This part holds the calf in a reclining ankle trainer and carries the drive on its back. Datum: the middle of the bottom edge of its rear face.
- It joins two side plates, 132 mm apart inside, by M3 screws through holes 42.5 mm in front, 23.5 and 86.5 up.
- A 38 mm strap enters through slots in those plates, 44 x 3 mm, centred 51 in front and 58 up and tilted 5°. The strap must keep its height.
- Behind it stand two 6 mm arms, 21 apart about the middle, and a 3 mm wall centred 22.5 to the right, all with 10 mm tabs at 35 and 65 up. A 3 mm shelf has 10 mm tabs 20 either side, 20.5 up.
- The arms bring 1,640 N upward, 48 behind the datum.
- A 12 mm bar, 8 behind the datum and 81 up, runs through both arms with 0.3 mm of play and is screwed to the side plates.
- Calves up to 105 mm wide.
- It sits high on a machine that tips easily, so weight counts.
- 2,000 a year.

Weight high up makes the machine tip, so this is 3 mm aluminium 5052-H32, about a third of the weight of steel. It is laser-cut flat, rolled up at both sides and tapped M3.

A 30 mm inside radius turns the sheet into a trough for the calf, 126 mm wide inside, and leaves a flat back 66 mm wide for the arms, wall and shelf. Their tabs enter slots with 0.2 mm of play, which places them for welding. The flanges reach 56 to 61 mm forward, past screws and strap.

The strap slots are 39.5 mm long against the plates' 44, with their lower ends in line. A 38 mm strap can so shift only 1.5 mm.

The screws are the tight point. The load's moment, 1,640 × (48 + 42.5) N mm, on two pairs 63 mm apart puts 1,180 N on each screw, plus 410 N of direct load. The bar through the arms takes a share only once its play is used up, so this sum leaves it out. For M3 that leaves little margin, so this joint should be load-tested first.

The model, in CadQuery:

```python
"""Calf support. x runs to the user's left, y up and z forward. The origin is in the middle of the sheet, 1.5 mm in front of the brief's datum."""

import math
import cadquery as cq

GAP = 2  # between the machine's stand and each side plate
STAND_X = 75
STAND_T = 4
PLATE_X, PLATE_T = STAND_X - STAND_T - GAP, 3
PLATE_IN = PLATE_X - PLATE_T
HEAD_AT, HEAD_LEAN = (34, 170), 5  # the brief's datum (back, up) from the ankle axis, and this part's lean, both as the side plates stand
SUPPORT_T, SUPPORT_R = 3, 30
SUPPORT_SCREWS = [(-42.5, 23.5), (-42.5, 86.5)]
SLOT_L, SLOT_W = 44, 3  # for 38 mm webbing
UPPER_SLOT = (-12, 232.5)
SUPPORT_SLOT_L = 39.5  # snug, so that the calf strap keeps its height
SUPPORT_FRONT = [(-56.5, 4.5, 1), (-61, 108, 23)]  # corners of its flanges' front edge: (back, up) from the brief's datum, and radius
SUPPORT_HEIGHTS = [(0, 92), (2, 108)]  # bottom and top edge where each bend starts and ends
EYE_W = 20
EYE_PLAY = 0.5
LUG_T = 6
BOX_T = 3
LUG_X = EYE_W / 2 + EYE_PLAY
COVER_LOW = 19
SHELF_TOP = COVER_LOW + BOX_T
BULKHEAD_X = 24
HANGER_TABS = (35, 65)
SHELF_TABS = (-20, 20)
TAB_L = 10
TAB_PLAY = 0.2


def leaned(point, origin, lean):
    """A place (y, z) in a frame that stands at origin and leans back by lean degrees, seen from outside that frame."""
    c, s = math.cos(math.radians(lean)), math.sin(math.radians(lean))
    return origin[0] + point[0] * c + point[1] * s, origin[1] - point[0] * s + point[1] * c


SUPPORT_WEB = PLATE_IN - SUPPORT_T - SUPPORT_R  # half of its flat back
BEND_Z = SUPPORT_R + SUPPORT_T / 2  # axis of the bends, where the flanges start
BEND_STEPS = 8
(low_start, high_start), (low_end, high_end) = SUPPORT_HEIGHTS


def bend_section(share):
    """The sheet's cross-section a share of the way through the bend."""
    angle = math.radians(90 * share)
    low = low_start + (low_end - low_start) * share
    high = high_start + (high_end - high_start) * share
    outer, inner = (
        (SUPPORT_WEB + r * math.sin(angle), BEND_Z - r * math.cos(angle))
        for r in (SUPPORT_R + SUPPORT_T, SUPPORT_R)
    )
    corners = [(outer, low), (outer, high), (inner, high), (inner, low)]
    return cq.Wire.makePolygon([cq.Vector(x, y, z) for (x, z), y in corners], close=True)


def support_web():
    """The flat back with its slots."""
    web = (
        cq.Workplane("XY", origin=(0, (low_start + high_start) / 2, 0))
        .box(2 * SUPPORT_WEB, high_start - low_start, SUPPORT_T)
    )
    for x, t in ((LUG_X, LUG_T), (-LUG_X - LUG_T, LUG_T), (-BULKHEAD_X, BOX_T)):
        web = web.cut(
            cq.Workplane("XY")
            .pushPoints([(x + t / 2, up) for up in HANGER_TABS])
            .rect(t + TAB_PLAY, TAB_L + TAB_PLAY)
            .extrude(SUPPORT_T, both=True)
        )  # slots for the tabs of arms and wall
    return web.cut(
        cq.Workplane("XY")
        .pushPoints([(x, SHELF_TOP - BOX_T / 2) for x in SHELF_TABS])
        .rect(TAB_L + TAB_PLAY, BOX_T + TAB_PLAY)
        .extrude(SUPPORT_T, both=True)
    )  # and of the shelf


def support_side():
    """The bend and flange on the user's left."""
    front = [(up, -back - SUPPORT_T / 2, radius) for back, up, radius in SUPPORT_FRONT]
    flange = (
        cq.Workplane("YZ", origin=(PLATE_IN - SUPPORT_T, 0, 0))
        .polyline([(low_end, BEND_Z), *[corner[:2] for corner in front], (high_end, BEND_Z)])
        .close()
        .extrude(SUPPORT_T)
    )
    for y, z, radius in front:
        corner = cq.selectors.NearestToPointSelector((PLATE_IN - SUPPORT_T / 2, y, z))
        flange = flange.edges(corner).fillet(radius)
    bend = cq.Solid.makeLoft([bend_section(k / BEND_STEPS) for k in range(BEND_STEPS + 1)])
    return flange.union(cq.Workplane(obj=bend))


side = support_side()
trough = support_web().union(side).union(side.mirror("YZ"))

# strap slots
back, up = leaned((UPPER_SLOT[0] - HEAD_AT[0], UPPER_SLOT[1] - (SLOT_L - SUPPORT_SLOT_L) / 2 - HEAD_AT[1]), (0, 0), -HEAD_LEAN)
trough = trough.cut(
    cq.Workplane("YZ")
    .pushPoints([(up, -back - SUPPORT_T / 2)])
    .slot2D(SUPPORT_SLOT_L, SLOT_W, HEAD_LEAN)
    .extrude(PLATE_IN + 1, both=True)
)

result = trough.cut(
    cq.Workplane("YZ")
    .pushPoints([(up, -back - SUPPORT_T / 2) for back, up in SUPPORT_SCREWS])
    .circle(3 / 2)  # M3
    .extrude(PLATE_IN + 1, both=True)
)
```
